In a three-finger gripper, one central worm swings three toothed links. This part carries their pivots and the worm's front bearing. Heights are from the gripper's mounting face.

It rests on a flat ring at height 89. That ring has a 23 mm bore, which continues 2 mm into the piece below, down to 82. Three M3 screws come through on a 28 mm circle, midway between the fingers. The bearing, 12 x 21 x 5, lies from 88 to 93, and the worm's 20 mm thread begins at 94.

The links pivot on 3 mm pins, 12 mm long, 16.25 mm from the axis at height 104, 120° apart. Each root is a wheel 8 mm wide and 17.5 mm across, cut back to 5 mm radius on the side that faces down when open. There the fingers need an end stop. Other links move outside a radius of 22 mm. A pivot takes up to 300 N. Six a year, in vacuum.

Tooth contact depends on the distance from bearing to pivots, so both belong in one piece. I turn it from 7075, then mill the forks and ream the pin holes in one jig.

A thin sleeve of 22.99 mm reaches down through the ring into the piece below and lines all three up on the worm's axis. Its 21.02 mm bore holds the bearing just under the thread, where the side load arises.

The plate is 5 mm thick and 34 mm across, with three short arms. On each stand two cheeks 1.9 mm thick and 8.2 mm apart, so an 8 mm wheel turns freely between them. The pin is pressed into both: 300 N on 2 × 1.9 × 3 mm is 26 MPa. The arms end at 20.25 mm radius, inside the outer links.

At each arm's end a ridge rises to 97.5. The wheel's cut-back part passes 1.5 mm above it, and the link's face lands on it when the gripper is fully open.

CAD program (CadQuery, mm):

```python
"""Carrier. Holds the worm's nose bearing, and has a fork with a stop for each toothed link."""

import math
import cadquery as cq

EDGE = 0.3  # lead-in chamfer
GEAR_FIT = 0.01  # play of the sleeve in the 23 mm bore, finished to suit it
CLEAR = {2: 2.4, 2.5: 2.9, 3: 3.4, 4: 4.5, 5: 5.5, 6: 6.6}
PIN_SEAT_D = 2.98
RING_PLAY = 0.02
NOSE_BEARING = (12, 21, 5, 14.9)
COLLAR_END = 84
SPACER_D, SPACER_END, CARRIER_END, CARRIER_PILOT_D, CARRIER_PCD = 34, 89, 94, 23, 28
MODULE = 1.25
WHEEL_TEETH = 12
WORM_D = 20
WHEEL_R, WORM_R = MODULE * WHEEL_TEETH / 2, WORM_D / 2 - MODULE
FINGERS = 3
WHEEL_PIVOT = (WORM_R + WHEEL_R, 104)
WHEEL_FORK = 12
WHEEL_FORK_GAP = 8.2
LUG_W = 8
STOP_T = 2
STOP_TOP = 97.5


def lug(pivot, foot):
    """The side view of a round-headed lug that stands on the height foot."""
    x, z = pivot
    return (
        cq.Workplane("XZ")
        .moveTo(x - LUG_W / 2, foot)
        .lineTo(x + LUG_W / 2, foot)
        .lineTo(x + LUG_W / 2, z)
        .threePointArc((x, z + LUG_W / 2), (x - LUG_W / 2, z))
        .close()
        .moveTo(x, z)
        .circle(PIN_SEAT_D / 2)
    )


reach, bore = WHEEL_PIVOT[0] + LUG_W / 2, NOSE_BEARING[1] + RING_PLAY

pilot = (
    cq.Workplane("XY", origin=(0, 0, COLLAR_END - 1.5))
    .circle((CARRIER_PILOT_D - GEAR_FIT) / 2)
    .circle(bore / 2)
    .extrude(SPACER_END - COLLAR_END + 1.5)
    .faces("<Z")
    .edges()
    .chamfer(EDGE)
)

plate_t = CARRIER_END - SPACER_END
plate = (
    cq.Workplane("XY", origin=(0, 0, SPACER_END))
    .circle(SPACER_D / 2)
    .extrude(plate_t)
    .polarArray(reach - LUG_W / 2, 0, 360, FINGERS)
    .rect(LUG_W, WHEEL_FORK)
    .extrude(plate_t)
    .edges("|Z")
    .filter(lambda e: abs(math.hypot(e.Center().x, e.Center().y) - SPACER_D / 2) < 1e-3)
    .fillet(3.2)
    .pushPoints([(0, 0)])
    .circle(bore / 2)
    .cutBlind(plate_t)
    .polarArray(CARRIER_PCD / 2, 60, 360, FINGERS)
    .circle(CLEAR[3] / 2)
    .cutBlind(plate_t)
)

gap = (
    cq.Workplane("XY", origin=(WHEEL_PIVOT[0], 0, CARRIER_END))
    .rect(2 * LUG_W, WHEEL_FORK_GAP)
    .extrude(2 * LUG_W)
)
stop = (
    cq.Workplane("XY", origin=(reach - STOP_T / 2, 0, CARRIER_END))
    .rect(STOP_T, WHEEL_FORK)
    .extrude(STOP_TOP - CARRIER_END)
)
fork = lug(WHEEL_PIVOT, CARRIER_END).extrude(WHEEL_FORK / 2, both=True).cut(gap).union(stop)

carrier = plate.union(pilot)
for k in range(FINGERS):
    carrier = carrier.union(fork.rotate((0, 0, 0), (0, 0, 1), 360 * k / FINGERS))

result = carrier
```
